- Sits on a drive axle between the wheel hub and the outer bearing, and passes the clamping force of the axle's end bolt from one to the other.
- Datum: the wheel's middle, measured along the axle.
- Hub face at 60 mm; its 55 mm bore has a 1 mm chamfer, and a keyway 16 mm wide that runs out through this face and reaches 31.8 mm from the axis.
- Bearing's inner ring: end at 81 mm, 50 mm bore, 62.5 mm outside.
- The bearing's fixed housing begins at 82 mm; its foot begins at 70 mm, but stays 36 mm from the axis.
- Axle between them: 49.98 mm, stepping up to 55 mm at 59 mm.
- Turns with the axle at 25.5 rpm, in dusty air.
- 200 a year.

Hub and bearing leave exactly 21 mm, so that is the length. The ends must be square, or the clamping would tilt the bearing's ring. I turn the spacer from thick S235 tube, which leaves little to bore out, and zinc it against rust.

The 50.2 mm bore slides over the journal with about 0.2 mm to spare; it only has to pass, not locate. The outside is 65 mm. Beyond the hub's chamfered bore of 57 mm, that leaves a ring for the clamping force to press on, broken only at the keyway, and it covers the bearing's inner ring fully.

The spacer turns and the housing doesn't, but the ring stands 1 mm out of the housing, so the two stay 1 mm apart. Chamfers of 0.5 mm keep burrs off the seating faces.

CAD program (OpenSCAD, mm):

```openscad
// Wheel spacer, about z. z = 0 is the end at the hub, 60 mm from the wheel's middle; z points to the bearing.

$fn = 192;

WHEEL_W = 120;
JOURNAL_D = 50;
COLLAR_D = 65;
BLOCK_X = 100;
INSERT_SHORT = 19;

module sleeve(bore, d, length, c = 0.5) {
    a = bore / 2;
    b = d / 2;
    rotate_extrude()
        polygon([
            [a + c, 0], [b - c, 0], [b, c], [b, length - c],
            [b - c, length], [a + c, length], [a, length - c], [a, c]
        ]);
}

sleeve(JOURNAL_D + 0.2, COLLAR_D, BLOCK_X - INSERT_SHORT - WHEEL_W / 2);
```
